- Seals the joint between a cable connector's square foot and the top of a servomotor, where the leads go in. IP65.
- Foot: a round recess, 23 mm across and 0.8 mm deep. The metal rim round it must rest on the motor's bare face, since it earths the connector.
- Centre of the foot: a 13 mm bore for the leads.
- Motor's face: flat, with an oval opening 13 x 15.9 mm on the same centre.
- Four M2.5 screws outside the recess pull the foot down.
- Case temperature up to 100 °C; water jets, dust and oil mist.
- Two per motor, 3,000 a year.

The rim has to touch metal, so the recess alone sets the squeeze, however tight the screws are. A sheet 1 mm thick in a recess of 0.8 mm is pressed by a fifth, which suits a static seal.

Rubber keeps its volume, so it must have somewhere to go. The outside is 22.5 mm, a quarter of a millimetre short of the recess all round, and the bore is open. The bore of 16.5 mm just clears the oval opening's 15.9 mm, so the ring lies fully on the face and leaves a band 3 mm wide to seal.

The case reaches 100 °C, where nitrile hardens early; FKM lasts and bears oil. A flat ring needs no mould: it is cut from sheet on a steel-rule die.

The part in FreeCAD (millimetres):

```python
"""Connector gasket."""

import FreeCAD as App
import Part
from FreeCAD import Vector

GASKET_ID = 16.5
GASKET_OD = 22.5
GASKET_T = 1

outside = Part.makeCylinder(GASKET_OD / 2, GASKET_T)
inside = Part.makeCylinder(GASKET_ID / 2, GASKET_T)
gasket = outside.cut(inside)

result = gasket
Part.show(result)
```
